- Joins the right upright of a delivery robot's frame to its aluminium deck.
- Datum: deck top, middle of the bolt pattern; x outward, y rearward.
- Deck: M6 nuts at x ±15, y ±30; two 5.3 mm locating holes at x 0, y ±30, 5 mm deep.
- Upright: a profile 22 (x) x 66 mm, leaning 5° to the rear. The centre of its end is at x 42, y 0.6, z 30.1. M6 ports lie 5.5 mm inward and 5 mm outward of that centre, 27.5 mm to front and rear.
- A cable channel 23 mm wide runs up the profile's middle and must stay open to the deck's inner side.
- Covers limit it to x 57 outward and z 38.
- Load: 50 N m fore and aft, 250 N down.
- The upright is joined to the foot first.
- 3,000 a year of this hand.

The upright stands outboard of the deck bolts and leans, so the foot is a bracket with a slanted seat. Die-cast A380 gives this in one piece, with the 5° seat and the deck's bolt holes cast in.

A 5 mm plate takes the deck bolts. Two 5 mm pegs under it locate the foot. Outboard, two hollow blocks rise to the seat, 24 mm apart, so the cables pass between them into the channel. Two gussets tie plate and blocks together.

The profile's screws come from below, through a 6 mm roof. Their heads lie in pockets open below and outward, which works because the upright is joined before the foot meets the deck. These four holes lean 5° from the die's draw, so they are drilled afterwards.

At 50 N m, each deck bolt carries 50 / (2 × 0.06) = 420 N and each upright screw 455 N, both small for M6.

The part in FreeCAD (millimetres):

```python
"""Upright foot right, drawn in the robot's coordinates: the brief's datum lies at x 173, y -4, z 205."""

import math

import FreeCAD as App
import Part
from FreeCAD import Vector

SIDES = (1, -1)  # rear, front
CLEAR = {3: 3.4, 4: 4.5, 5: 5.5, 6: 6.6, 8: 9}  # ISO 273 clearance holes
CAST_DRAFT = 2
LEAN, FRAME_Y = 5, -24
CORE_IN = 204
CORE_W = (236, 1066)
PORT_V = 27.5
PORTS = [(x, e * PORT_V) for x in (209.5, 220) for e in SIDES]
DECK_Z = 200
DECK_T = 5
DECK_TOP = DECK_Z + DECK_T
FOOT_Y, FOOT_IN, FOOT_OUT, FOOT_HALF, FOOT_T, FOOT_ROOF = -4, 148, 225, 39, 5, 6
FOOT_SCREWS = [(x, FOOT_Y + e * 30) for x in (158, 188) for e in SIDES]
PORT_BOSS = 16.8
FOOT_PEGS, FOOT_PEG_D = [(173, FOOT_Y + e * 30) for e in SIDES], 5
FRAME = App.Placement(Vector(0, FRAME_Y, 0), App.Rotation(Vector(1, 0, 0), -LEAN))
Z = Vector(0, 0, 1)


def tan(degrees):
    return math.tan(math.radians(degrees))


def rect(u0, u1, v0, v1, z, r=0):
    """A rectangular wire at height z, with corner radius r."""
    if not r:
        return Part.makePolygon([Vector(u0, v0, z), Vector(u1, v0, z), Vector(u1, v1, z), Vector(u0, v1, z), Vector(u0, v0, z)])
    k = r * (1 - math.sqrt(0.5))
    turns = [
        [Vector(u0, v0 + r, z), Vector(u0 + k, v0 + k, z), Vector(u0 + r, v0, z)],
        [Vector(u1 - r, v0, z), Vector(u1 - k, v0 + k, z), Vector(u1, v0 + r, z)],
        [Vector(u1, v1 - r, z), Vector(u1 - k, v1 - k, z), Vector(u1 - r, v1, z)],
        [Vector(u0 + r, v1, z), Vector(u0 + k, v1 - k, z), Vector(u0, v1 - r, z)],
    ]
    edges = []
    for turn, following in zip(turns, turns[1:] + turns[:1]):
        edges.append(Part.Arc(*turn).toShape())
        edges.append(Part.LineSegment(turn[-1], following[0]).toShape())
    return Part.Wire(edges)


def ruled(*sections):
    """A solid through sections."""
    return Part.makeLoft(list(sections), True, True)


def drafted(u0, u1, v0, v1, r, start, end, degrees):
    """A rounded rectangle drawn up from start to end, narrowing by its draft."""
    by = (end - start) * tan(degrees)
    return ruled(rect(u0, u1, v0, v1, start, r),
                 rect(u0 + by, u1 - by, v0 + by, v1 - by, end, max(r - by, 0.3)))


def peg(point, way, d, length, degrees):
    """A round boss or hole from a point, narrowing by its draft."""
    return Part.makeCone(d / 2, d / 2 - length * tan(degrees), length, point, way)


def below(shape, w):
    """The part of a shape that lies under height w of the leaning frame."""
    space = Part.makeBox(200, 200, 100, Vector(100, -100, w - 100))
    return shape.common(space.transformed(FRAME.toMatrix()))


def foot_pockets():
    """Room for the heads of the profile's screws, open below and to the outside."""
    pockets = []
    for e in SIDES:
        v0, v1 = sorted((FOOT_Y + e * 15.5, FOOT_Y + e * (FOOT_HALF - 3)))
        pocket = drafted(CORE_IN - 1.2, FOOT_OUT + 10, v0, v1, 2.5, DECK_TOP, DECK_TOP + 32, 1.6)
        pockets.append(below(pocket, CORE_W[0] - FOOT_ROOF))
    return pockets


drilled = True

seat, wall = CORE_W[0], CORE_IN - 4.5
foot = drafted(FOOT_IN, wall + 2, FOOT_Y - FOOT_HALF + 1, FOOT_Y + FOOT_HALF - 1, 6, DECK_TOP, DECK_TOP + FOOT_T, CAST_DRAFT)
for e in SIDES:
    v0, v1 = sorted((FOOT_Y + e * 12, FOOT_Y + e * FOOT_HALF))
    foot = foot.fuse(below(drafted(wall, FOOT_OUT, v0, v1, 3, DECK_TOP, DECK_TOP + 40, 1), seat))
    y = FOOT_Y + e * 17
    gusset = ruled(rect(FOOT_IN + 3, wall + 2, y - 2, y + 2, DECK_TOP + FOOT_T),
                   rect(wall - 1, wall + 2, y - 1.3, y + 1.3, DECK_TOP + 25))
    foot = foot.fuse(gusset).removeSplitter()

for x, v in PORTS[2:]:
    y = FRAME.multVec(Vector(x, v, CORE_W[0] - FOOT_ROOF / 2)).y
    foot = foot.fuse(below(peg(Vector(x, y, DECK_TOP), Z, PORT_BOSS, 40, 1), seat))
foot = foot.removeSplitter()

for pocket in foot_pockets():
    foot = foot.cut(pocket)
for x, y in FOOT_PEGS:
    foot = foot.fuse(peg(Vector(x, y, DECK_TOP), -Z, FOOT_PEG_D, 3, 3))
foot = foot.removeSplitter()
for x, y in FOOT_SCREWS:
    foot = foot.cut(peg(Vector(x, y, DECK_TOP), Z, CLEAR[6], FOOT_T, -4))
if drilled:
    for x, v in PORTS:
        hole = Part.makeCylinder(CLEAR[6] / 2, FOOT_ROOF, Vector(x, v, CORE_W[0] - FOOT_ROOF))
        foot = foot.cut(hole.transformed(FRAME.toMatrix()))

result = foot.removeSplitter()
Part.show(result)
```
